- A wet hand tightens a hose nut by this piece, hard enough to squeeze a rubber washer.
- The nut is a knurled brass cylinder, 31 mm in diameter and 15.5 mm long. Datum: its back face, z toward the hose.
- The grip must neither slide off the nut nor cover its open front at z 15.5.
- Behind the nut stands a fixed pipe, 27.1 mm in diameter, whose end is 0 to 0.5 mm from the back face. Nut and grip turn freely round it.
- Sun, water, soil and frost.
- One for each sprinkler, 100,000 a year.

A wet hand needs something soft and uneven to hold, so the grip is TPE, moulded straight over the nut, whose knurl keys it against turning.

It is barrel shaped: 41 mm at the crown and 35.6 mm at the ends. The mould parts at the crown, and the barrel falls away from there both ways, which gives the draft. Eight scallops, 1.7 mm deep, give the fingers a hold. Their floors lean in slightly toward the ends for the same reason. At their deepest on the crown, 3.3 mm of wall remains over the nut.

A 2 mm lip closes in behind the nut's back face to a 28.8 mm bore, so the grip cannot slide off toward the hose. That bore clears the fixed pipe by about 0.85 mm a side. The outer edges are rounded by 1 mm.

The part in OpenSCAD (millimetres):

```openscad
// Nut grip. Here z 0 is the middle of its length, z toward the hose; the nut's back face is at z -6.75.

$fn = 96;

NUT_D = 31;
NUT_L = 15.5;
GRIP_D = 41;
GRIP_END_D = 35.6;
GRIP_L = 17.5;
GRIP_LIP_D = 28.8;
SCALLOP_R = 25;
SCALLOP_DEPTH = 1.7;
SCALLOPS = 8;
FILLET_R = 1;

half = GRIP_L / 2;

function arc(c, r, a0, a1, n) =
    [for (i = [0:n]) let (a = a0 + (a1 - a0) * i / n) c + r * [cos(a), sin(a)]];

module profile() {
    // The barrel arc runs through both end diameters and the middle one.
    rise = (GRIP_D - GRIP_END_D) / 2;
    barrel_r = (half * half + rise * rise) / (2 * rise);
    barrel_x = GRIP_D / 2 - barrel_r;

    // The end fillets touch the barrel arc at +-touch degrees.
    touch = asin((half - FILLET_R) / (barrel_r - FILLET_R));
    fillet_x = barrel_x + (barrel_r - FILLET_R) * cos(touch);
    barrel = arc([barrel_x, 0], barrel_r, -touch, touch, 48);

    polygon(concat(
        [[GRIP_LIP_D / 2, -half]],
        arc([fillet_x, -half + FILLET_R], FILLET_R, -90, -touch, 16),
        [for (i = [1:len(barrel) - 2]) barrel[i]],
        arc([fillet_x, half - FILLET_R], FILLET_R, touch, 90, 16),
        [
            [NUT_D / 2, half],
            [NUT_D / 2, half - NUT_L],
            [GRIP_LIP_D / 2, half - NUT_L]
        ]
    ));
}

module grip() {
    rotate_extrude($fn = 192) profile();
}

module scallop() {
    rotate_extrude($fn = 256)
        polygon([
            [0, -GRIP_L],
            [SCALLOP_R + 0.2, -GRIP_L],
            [SCALLOP_R, 0],
            [SCALLOP_R + 0.2, GRIP_L],
            [0, GRIP_L]
        ]);
}

module scallops() {
    for (i = [0:SCALLOPS - 1])
        rotate([0, 0, (i + 0.5) * 360 / SCALLOPS])
            translate([GRIP_D / 2 - SCALLOP_DEPTH + SCALLOP_R, 0, 0])
                scallop();
}

difference() {
    grip();
    scallops();
}
```
